Four contacts in a small metal plug must be held apart and in line. The part that does this sits in the plug's bore. Datum: the ledge it rests on; z towards the mating side.

- Bore 5 mm across; the ledge's opening is 4.4 mm.
- A keyway 1.6 mm wide cuts through the top of the shell, full width from z = 1.2 mm. The tester's key enters it as far as z = 3 mm.
- A catch groove round the outside of the shell has its floor 3.2 mm from the axis, and nothing may stand out there.
- Contacts: four on a 1.8 mm square, each with a pressed shank 0.86 mm across. Their collars rest on the mating face at z = 3 mm.
- Plugging pushes with up to 10 N in all.
- Leads are soldered to the contacts close behind.
- The pins must stay in one fixed position to the key.
- Volume: 1,000 a year.

Solder heat travels along the contacts into this part, and their pressed shanks must still hold afterwards. That points to PEEK. With four fine holes and a rib, moulding gives the whole shape at once.

The body is 4.9 mm across, with 0.1 mm in the bore for adhesive, and 3 mm long. The holes are 0.8 mm, so each shank has 0.06 mm of interference. There is 1 mm of plastic between neighbouring holes and about 0.8 mm outside them.

A rib 1.55 mm wide lies in the keyway and fixes the angle. It begins at z = 1.2 mm, where the keyway reaches full width, and ends with the body, so the tester's key has the rest. It rises to 3.1 mm from the axis, 0.1 mm below the floor of the catch groove. The plugging force goes into the ledge, at about 3 MPa.

The model, in CadQuery:

```python
"""Insulator. Holds the pins; its rib lies in the shell's keyway."""

import cadquery as cq

BOND, MOULD_BOND = 0.05, 0.1  # play in a bonded seat: machined, moulded
INSERT_D, INSERT_AT, INSERT_L, PIN_PITCH = 5, 4, 3, 1.8
KEYWAY_W, KEYWAY_AT, RIB_TOP = 1.6, 5.2, 3.1  # on top; takes the insulator's rib, then the socket's key
PIN_HOLE = 0.8
PINS = [(y * PIN_PITCH / 2, z * PIN_PITCH / 2) for z in (-1, 1) for y in (z, -z)]

rib = cq.Workplane("XY", origin=(0, 0, KEYWAY_AT - INSERT_AT)).box(
    KEYWAY_W - BOND, RIB_TOP, INSERT_AT + INSERT_L - KEYWAY_AT, centered=(True, False, False)
)

insulator = (
    cq.Workplane("XY")
    .circle((INSERT_D - MOULD_BOND) / 2)
    .extrude(INSERT_L)
    .union(rib)
    .faces(">Z")
    .workplane(origin=(0, 0, 0))
    .pushPoints(PINS)
    .hole(PIN_HOLE)
)

result = insulator
```
